Sheet being cut by a hand plasma torch lies on a row of these wear parts, 8,100 a year, which also return the current and must lift out by hand. From mid-width and the work plane, each hangs between two 4 mm lips with inner faces at y ±266.7, in 2.5 mm slots that end in 6.35 mm round holes centred 15.5 mm below the plane; behind the lips the slots stay open to y ±288.9. Two ribs at y ±103.6 have 2.5 mm notches with floors 38.6 mm below the plane, which normal loads must not reach; they prop a part that a heavy load bends. One part carries up to 65 N spread or 167 N at a point, and a 120 mm piece of work must find support within 60 mm on either side of its centre.

The jet will eat this part, so it is kept to one flat outline, laser cut from 2 mm S235, the same either way round and bare so that it conducts.

- **Seats:** the ears are 18.5 mm deep, which is where a 2 mm edge meets the lower arc of the round hole with the tips in the work plane. Shoulders at y ±264.7 leave 2 mm to each lip and stop the slat endwise. Reliefs of 3 mm at the ear roots let the ears lie flat.
- **Teeth:** a 50.8 mm pitch meets the 60 mm limit. Tips 1 mm wide give the jet little to hit.
- **Depth:** at 38.1 mm it hangs 0.5 mm above the ribs' notches. A spread 65 N bends it at most 0.44 mm, even with the teeth left out of the sum, so it stays clear. A point load of 167 N at mid-width would bend it at least 0.6 mm at the ribs, even with the teeth counted in full, so it comes down on the notches and the ribs prop it. Under the gullets 20.4 mm remains, so 167 x 537 / 4 / 139 mm³ = 161 MPa, below the 235 MPa yield.

It weighs about 0.26 kg.

The part in CadQuery (millimetres):

```python
"""Slat. Sawtooth strip that stands on z = 0, with an ear at each end for the lips' slots.

The tips, and so the work plane, are at z = 38.1; y = 0 is mid-width.
"""

from math import sqrt
import cadquery as cq

IN = 25.4
WIDTH = 24 * IN
SLAT_L, SLAT_H, SLAT_T = 22.5 * IN, 1.5 * IN, 2
SLAT_CORNER_R = 1.5                 # at the ends and in the gullets
GULLETS, TOOTH_PITCH, TOOTH_H, TIP_W = 10, 2 * IN, 18, 1
SLAT_END_GAP = 2                    # to each lip
SEAT_RELIEF_D = 3
LEDGE = 1.5 * IN
SLOT_END_D, SLOT_DROP = 0.25 * IN, 15.5     # round ends of a slat slot; the lower one, under the top
STANDING = (True, True, False)

body = WIDTH - 2 * (LEDGE + SLAT_END_GAP)
ear_h = SLOT_DROP + sqrt(SLOT_END_D**2 - SLAT_T**2) / 2     # seats in the slot's round end
half_gullet = (TOOTH_PITCH - TIP_W) / 2

ears = (
    cq.Workplane("XY", origin=(0, 0, SLAT_H - ear_h))
    .box(SLAT_T, SLAT_L, ear_h, centered=STANDING)
)
slat = (
    cq.Workplane("XY")
    .box(SLAT_T, body, SLAT_H, centered=STANDING)
    .union(ears)
    .edges("|X").edges("<Z or >Z or <Y or >Y")
    .fillet(SLAT_CORNER_R)
)

# reliefs: an ear lies flat right up to the lip
roots = [(-body / 2, SLAT_H - ear_h), (body / 2, SLAT_H - ear_h)]
reliefs = (
    cq.Workplane("YZ")
    .pushPoints(roots)
    .circle(SEAT_RELIEF_D / 2)
    .extrude(SLAT_T, both=True)
)
slat = slat.cut(reliefs)

gullet = (
    cq.Workplane("YZ", origin=(-SLAT_T, 0, SLAT_H))
    .polyline([(-half_gullet, 0), (0, -TOOTH_H), (half_gullet, 0)])
    .close()
    .extrude(2 * SLAT_T)
    .edges("<Z")
    .fillet(SLAT_CORNER_R)
)
for i in range(GULLETS):
    slat = slat.cut(gullet.translate((0, (i - (GULLETS - 1) / 2) * TOOTH_PITCH, 0)))

result = slat
```
